A palletizing robot stands on a pedestal with four upright legs, and we need 800 of these legs a year. Measured from the floor, each one fills the height from the top of a 12 mm foot plate to the underside of the top plate at 581 mm. Two 100 mm square rails, centred at 80 and 531 mm, butt against each of two adjacent faces that lie 280 mm from the pedestal's centre lines; the foot plate reaches from 265 to 445 mm, and the top plate ends at 380 mm. Plates and rails are of mild steel, and the top plate is milled level last. In a hard swing one leg sees up to 16 kN down, 10 kN up and 4 kN sideways at the top. The hall is dry, from -10 to 50 °C.

The height between the two plates gives the length, 581 - 12 = 569 mm. I saw it from 100 mm square tube in S235, which welds well and gives the 100 mm rails a face of their own width.

With a 4 mm wall the section is about 1,495 mm², so 16 kN makes only 11 MPa. Stiffness matters more under a robot. Between the rails 351 mm are free, and 4 kN bends them by 4,000 × 351³ / (12 × 210,000 × 2.3e6) = 0.03 mm; shear adds 0.02 mm. The rails give more. They have 3 mm walls and 560 mm free between the legs, and each takes 4,000 × 451 / 660 = 2,730 N across it. That bends and shears it by 0.14 mm, which tilts the joints and moves the top by a further 0.14 × 451 / 660 = 0.10 mm. The sum is about 0.15 mm, of which a thicker leg would save little.

Plates and rails are welded on, which shuts both ends, so hot gas needs a way out. A 6.6 mm hole does this, 250 mm above the lower end, on an inward face between the two rails. The outer edges of both ends are broken by 0.3 mm after sawing, except where the top end is bevelled. The ends need no milling, because the top plate is milled once the frame is welded. The top plate ends flush with the leg's two outward faces, and the upper rails cover the other two, so no fillet fits at the top. The two outward edges of the top end, and the corner between them, therefore have a 3 mm bevel at 45° for a groove weld, which leaves 1 mm of the wall at its root. This weld is about 180 mm long, and 10 kN up pull it with 10,000 / (180 × 3) = 19 MPa on average.

The part in FreeCAD (millimetres):

```python
"""Pedestal leg. z runs up from its lower end, 12 mm above the floor; x and y start on its own axis, 330 mm from the pedestal's centre lines, and the rails meet its -X and -Y faces."""

import FreeCAD as App
import Part
from FreeCAD import Vector

EDGE_BREAK = 0.3
PEDESTAL_H = 600
PEDESTAL_TOP_T = 20
TUBE = 100
LEG_WALL = 4
TUBE_R = 8
SHOE_T = 12
BEVEL = 3  # at 45 degrees on the top end's outward edges, for the groove weld to the top plate
PEDESTAL_SEAT = PEDESTAL_TOP_T - 1  # the four seats are milled level after welding
LEG_L = PEDESTAL_H - PEDESTAL_SEAT - SHOE_T


def block(size, radius, z0, z1, centre=(0, 0)):
    """A square block from z0 to z1 with rounded upright edges."""
    corner = Vector(centre[0] - size / 2, centre[1] - size / 2, z0)
    body = Part.makeBox(size, size, z1 - z0, corner)
    upright = [e for e in body.Edges if abs(e.Vertexes[0].Z - e.Vertexes[-1].Z) > 1]
    return body.makeFillet(radius, upright)


def edges_at(shape, *levels):
    """The edges that lie level at any of these heights."""
    return [e for e in shape.Edges if any(abs(e.CenterOfMass.z - z) < 1e-4 for z in levels)]


length = LEG_L
wall = LEG_WALL

tube = block(TUBE, TUBE_R, 0, length)
tube = tube.makeChamfer(EDGE_BREAK, edges_at(tube, 0, length))
tube = tube.cut(block(TUBE - 2 * wall, TUBE_R - wall, -1, length + 1))

# the bevel follows the +X and +Y edges and the corner between them; the edges at the rails stay whole
kept = block(2 * TUBE, TUBE_R + 1, -1, length + 1, (1 - TUBE / 2, 1 - TUBE / 2))
kept = kept.makeChamfer(BEVEL + 2, edges_at(kept, length + 1))
tube = tube.common(kept)

vent = Part.makeCylinder(6.6 / 2, LEG_WALL + 1, Vector(-TUBE / 2, 0, 250), Vector(1, 0, 0))
result = tube.cut(vent)
Part.show(result)
```
